**Background:** the hub joins a rubber tyre to a gearmotor's shaft on a small classroom robot. Pupils pull wheels off and push them back on.

**Requirements** (mm from the wheel's middle plane, plus outward)
- Shaft: 3 across, 2.5 over a flat that runs from −5.5 to the shaft's end at +3.5
- The gearbox's boss ends at −5.8 and must not be touched
- Tyre: 7 wide, bore 27.7, to sit stretched by about 3%; in its middle a groove 0.7 deep, 2 wide at the mouth and 1 at the bottom
- Torque 0.1 N·m; load across the shaft 48 N when a hand presses on the robot
- Fitting force 30 N at most, since the shaft's inner end can't be backed
- No loose fasteners
- Light, for indoor use
- 20,000 a year

Grip and torque are kept apart. The flat drives: 0.1 N·m on its 1.1 mm half-width is about 90 N, spread along 9 mm. The bore itself slides, at 3.06 mm and 2.56 over the flat.

Only a land 1.5 mm long near the inner mouth grips, 0.1 mm tight, behind a slow ramp. A 1 mm slit through the round side and a blind one, 7 mm deep, through the flat let the land's halves spring. That keeps the push low; the force, about 21 N by estimate, is to be tested.

The land stays strained for years, so the hub is moulded in acetal, which springs well and slides on steel. A boss reaches in to −5.5, which uses the whole flat and clears the gearbox by 0.3 mm.

The rim is 28.5 mm across, which stretches the tyre by 0.8, and its bead fills the groove. Three spokes 2.8 mm wide save weight. Their outer ends are cored out to avoid thick lumps.

The model, in CadQuery:

```python
"""Wheel hub."""

import math
import cadquery as cq

DRAFT, DEEP_DRAFT = 1, 0.7
SHAFT_D, SHAFT_FLAT, SHAFT_L, FLAT_FROM = 3, 2.5, 10, 1  # N20 D shaft
RIM_D, RIM_W = 28.5, 7
BEAD_H = 0.7
BEAD_W = 2
WINDOW_D, HUB_D, SPOKES, SPOKE_W, WINDOW_R, SLIT_W = 22.8, 7.6, 3, 2.8, 2.4, 1
HUB_BOSS_D, CORE_OUT_D, CORE_OUT_R, CORE_OUT_DEPTH = 6, 2.4, 11.4, 5.4
HUB_PLAY = 0.06
HUB_GRIP = 0.1
HUB_RAMP_L, HUB_LAND_L = 0.7, 1.5  # from the bore's inner mouth
BACK_SLIT_L, BACK_SLIT_DEPTH = 4, 7  # from the inner side, so that the land's two halves spring
HUB_BORE, HUB_FLAT, HUB_LAND_D = SHAFT_D + HUB_PLAY, SHAFT_FLAT + HUB_PLAY, SHAFT_D - HUB_GRIP
WHEEL_OUT = SHAFT_L - RIM_W / 2
HUB_LAND_END = FLAT_FROM - WHEEL_OUT + HUB_RAMP_L + HUB_LAND_L


def wheel_windows():
    sketch = (
        cq.Sketch()
        .circle(WINDOW_D / 2)
        .circle(HUB_D / 2, mode="s")
        .parray(WINDOW_D / 4, 0, 360, SPOKES)
        .rect(WINDOW_D / 2 + 1, SPOKE_W, mode="s")
        .reset()
        .vertices()
        .fillet(WINDOW_R)
        .reset()
    )
    windows = cq.Workplane("XY").placeSketch(sketch).extrude(RIM_W / 2, taper=-DRAFT)
    return windows.rotate((0, 0, 0), (0, 0, 1), 180)


def hub_bore():
    """The D bore for the N20 shaft: a slow ramp leads onto the land that grips, and the flat drives."""
    mouth, end = FLAT_FROM - WHEEL_OUT, RIM_W / 2
    land = [(HUB_LAND_D / 2, mouth + HUB_RAMP_L), (HUB_LAND_D / 2, HUB_LAND_END)]
    bore = (
        cq.Workplane("XZ")
        .polyline([(0, mouth), (HUB_BORE / 2, mouth), *land, (HUB_BORE / 2, HUB_LAND_END), (HUB_BORE / 2, end), (0, end)])
        .close()
        .revolve(360, (0, 0, 0), (0, 1, 0))
    )
    flat_side = (
        cq.Workplane("YZ")
        .workplane(offset=HUB_BORE / 2 - HUB_FLAT)
        .rect(2 * HUB_BORE, 4 * RIM_W)
        .extrude(HUB_BORE)
    )
    return bore.intersect(flat_side)


half, boss = RIM_W / 2, WHEEL_OUT - FLAT_FROM
lean = math.tan(math.radians(DRAFT))
windows, bore = wheel_windows(), hub_bore()

rim = [(RIM_D / 2 - half * lean, half), (RIM_D / 2, BEAD_W / 2), (RIM_D / 2 + BEAD_H, BEAD_W / 4)]
hub = (
    cq.Workplane("XZ")
    .polyline([(0, -boss), (HUB_BOSS_D / 2 - 0.1, -boss), (HUB_BOSS_D / 2, -half), *[(r, -z) for r, z in rim], *rim[::-1], (0, half)])
    .close()
    .revolve(360, (0, 0, 0), (0, 1, 0))
)
hub = hub.cut(windows).cut(windows.mirror("XY"))

# cored out where the spokes meet the rim
core = cq.Solid.makeCone(CORE_OUT_D / 2, CORE_OUT_D / 2 - 0.1, CORE_OUT_DEPTH)
cores = (
    cq.Workplane("XY", origin=(0, 0, -half))
    .polarArray(CORE_OUT_R, 180, 360, SPOKES)
    .eachpoint(lambda loc: core.moved(loc))
)
hub = hub.cut(cores).cut(bore)
hub = hub.newObject(hub.faces("<Z").val().innerWires()).edges().chamfer(0.3)

# slit
slit = [(SLIT_W / 2 + boss * lean, -boss), (SLIT_W / 2, 0), (SLIT_W / 2 + half * lean, half)]
hub = hub.cut(
    cq.Workplane("YZ")
    .polyline([*slit, *[(-y, z) for y, z in slit[::-1]]])
    .close()
    .extrude(HUB_D / 2 + 1)
)

# blind slit behind the flat, into the spoke
hub = hub.cut(
    cq.Workplane("XY", origin=(-BACK_SLIT_L / 2, 0, BACK_SLIT_DEPTH - boss))
    .slot2D(BACK_SLIT_L + SLIT_W, SLIT_W)
    .extrude(-BACK_SLIT_DEPTH, taper=-DEEP_DRAFT)
)

result = hub
```
